A medicine cabinet on a robot has a welded aluminium frame. This upright stands at its front corner and carries two doors, one above the other. Heights are from its lower end, in mm.

- It stands on the floor plate and ends level with the frame's top, at 787. Rails 25 square meet it at 12.5, 393.5 and 774.5.
- Four hinge legs, 6 thick with M6 threads, lie on its door side, 6 forward of its centreline. Threads: 35, 87, 308, 360, 427, 479, 700, 752.
- The screws must be hidden from outside, and let the door gaps be set by 0.5 each way. Their heads have 13.6 flanges.
- A door stop strip lies on its front face, with 4 mm rivets every 100 from 47.5 to 347.5 and from 439.5 to 739.5, 5.5 from the centreline toward the doors.
- 100 N on the edge of a fully open door loads each hinge with about 0.9 kN, and the stop strip with 1.9 kN.
- One per robot, 100 a year.

A closed tube welds easily to the rails and leaves room inside for screw heads. I saw it from 25 x 40 mm 6063-T6 with 3 mm walls, 787 mm long, and drill it in a jig, since eight hinge screws and eight rivets have to agree with other parts.

The screws go in from inside the frame. Each passes a 15 mm hole in the inner wall, which clears its 13.6 mm flange, and bears on the inside of the outer wall. There the hole is 7 mm, so an M6 screw can shift by 0.5 mm each way to set the door. An 8 mm screw then has 5 mm of thread in the hinge leg. The heads lie out of sight inside the tube.

The front wall has eight 4.3 mm holes for the stop strip's rivets.

CAD program (CadQuery, mm):

```python
"""Front hinge upright."""

import cadquery as cq

SIDES = (1, -1)


def shifted(points, by):
    return [(x + by[0], y + by[1]) for x, y in points]


CAB_Z0 = 387
DOOR_EDGE, DOOR_H, DOOR_GAP, DOOR_MID = 330, 389, 3, 780.5
DOOR_Z = [DOOR_MID + s * (DOOR_H + DOOR_GAP) / 2 for s in (1, -1)]  # upper, lower
PIVOT_BACK = 11
PIVOT_Y = DOOR_EDGE - PIVOT_BACK
HINGE_HOLES = (32, 84)
HINGE_WALL, HINGE_PLAY, HINGE_ACCESS = 3, 7, 15  # wall of the hinge uprights, and their holes for the screws and the screws' heads
FRAME_X, FRAME_Y, TUBE, UPRIGHT, TIER = 208, 333, 25, 40, 381  # frame of 25 x 25 and 40 x 25 tube
RAIL_Z = [CAB_Z0 + TUBE / 2 + k * TIER for k in range(3)]
FRAME_TOP, TUBE_X = RAIL_Z[2] + TUBE / 2, FRAME_X - TUBE / 2
UPRIGHT_Y = FRAME_Y - UPRIGHT / 2
RIVET_HOLE = 4.3
STOP_RIVETS = [(FRAME_X - 7, z + up) for z in DOOR_Z for up in (-150, -50, 50, 150)]

HINGE_SCREW_Z = [z + s * (DOOR_H / 2 - h) for z in DOOR_Z for s in SIDES for h in HINGE_HOLES]
end = -1

screws = [(end * (PIVOT_Y - UPRIGHT_Y), z - CAB_Z0) for z in HINGE_SCREW_Z]
upright = (
    cq.Workplane("XY")
    .rect(TUBE, UPRIGHT)
    .rect(TUBE - 2 * HINGE_WALL, UPRIGHT - 2 * HINGE_WALL)
    .extrude(FRAME_TOP - CAB_Z0)
)
rivet_holes = (
    cq.Workplane("XZ", origin=(0, end * UPRIGHT / 2, 0))
    .pushPoints(shifted(STOP_RIVETS, (-TUBE_X, -CAB_Z0)))
    .circle(RIVET_HOLE / 2)
    .extrude(HINGE_WALL, both=True)
)
play_holes = cq.Workplane("YZ").pushPoints(screws).circle(HINGE_PLAY / 2).extrude(TUBE)  # play to set the door gaps
access_holes = cq.Workplane("YZ").pushPoints(screws).circle(HINGE_ACCESS / 2).extrude(-TUBE)

result = upright.cut(rivet_holes).cut(play_holes).cut(access_holes)
```
